- Body of a small gripper: two toothed racks slide in it and move the jaws.
- Datum: the servo's front face, z = 0, with its axis at the origin.
- Servo: four M3 holes at (±17, ±17), and a 28 mm output disc that stands 2 mm proud.
- Pinion on that disc: 34 mm over its teeth, up to z = 13.5.
- Racks: 8 mm wide, sliding along x, centred at y = ±19, from z = 6.05 to 13.95. Their teeth face the pinion.
- A flat cover at z = 14, with M3 screws at x = ±22.5, y = 0.
- Two hand plates with inside faces at x = ±27, each with M3 screws at y = ±7, z = 7.
- Jaw force: 159 N each, 319 N at peak, 42 mm ahead of the servo.
- Dust and grit. Three a year.

One block of 6061, 54 × 54 × 14 mm, does four jobs: it bolts to the servo, spaces the hand plates, guides the racks and carries the cover. Milling it in one piece keeps both grooves parallel and at the right distance from the pinion.

Each groove is 8.1 mm wide with its floor at z = 6, and runs the full 54 mm. That length resists the jaws, which try to twist the racks in their grooves. A 35 mm bore clears the pinion and breaks into both grooves, where the teeth mesh.

The servo's screws lie partly under the racks. Their counterbores go down to 2.5 mm from the servo, so a 3 mm head ends at z = 5.5, half a millimetre below the rack. The grooves are hard anodised, since steel racks would wear bare aluminium. Cover and plates screw into M3 threads, 7 mm deep.

The model, in OpenSCAD:

```openscad
// Jaw guide. z runs forward from the jaw servo's face, and the racks slide along x.

$fn = 96;
eps = 0.01;

// M3
SIZE = 3;
PITCH = 0.5;      // ISO 261 coarse
CLEARANCE = 3.4;  // ISO 273 medium
CAP_HEAD = 5.5;   // ISO 4762

SERVO_HOLES = 34;  // distance of the case's holes
HAND_W = 54;
GUIDE_T = 14;
GUIDE_BASE = 6;
GUIDE_SPOTS = [[-7, 7], [7, 7]];  // y, z
JAW_TEETH = 32;
RACK = 8;
RACK_Y = JAW_TEETH / 2 - 1;  // the tips of a rack's teeth
COVER_SPOTS = 45;            // distance of the cover's holes

// The tools point down from the hole's mouth at z = 0.
module plain(d, depth) {
    translate([0, 0, -depth - eps])
        cylinder(d = d, h = depth + 2 * eps);
}

module counterbored(depth, head_depth) {
    plain(CLEARANCE, depth);
    translate([0, 0, -head_depth])
        cylinder(d = CAP_HEAD + 1, h = head_depth + eps);
}

// A blind thread; its core is drilled three pitches deeper.
module tapped(depth) {
    core = SIZE - PITCH;
    drilled = depth + 3 * PITCH;
    rotate_extrude()
        polygon([
            [0, eps],
            [SIZE / 2, eps],
            [SIZE / 2, -depth],
            [core / 2, -depth],
            [core / 2, -drilled],
            [0, -drilled - 0.3 * core]
        ]);
}

difference() {
    translate([-HAND_W / 2, -HAND_W / 2, 0])
        cube([HAND_W, HAND_W, GUIDE_T]);

    // rack channels
    for (way = [-1, 1])
        translate([-HAND_W / 2 - eps, way * (RACK_Y + RACK / 2) - (RACK + 0.1) / 2, GUIDE_BASE])
            cube([HAND_W + 2 * eps, RACK + 0.1, GUIDE_T]);

    translate([0, 0, GUIDE_T])
        plain(JAW_TEETH + 3, GUIDE_T);

    // servo screws
    for (x = [-1, 1], y = [-1, 1])
        translate([x * SERVO_HOLES / 2, y * SERVO_HOLES / 2, GUIDE_T])
            counterbored(GUIDE_T, GUIDE_T - 2.5);

    // cover screws
    for (way = [-1, 1])
        translate([way * COVER_SPOTS / 2, 0, GUIDE_T])
            tapped(7);

    // side screws
    for (way = [-1, 1], spot = GUIDE_SPOTS)
        translate([way * HAND_W / 2, spot[0], spot[1]])
            rotate([0, way * 90, 0])
                tapped(7);
}
```
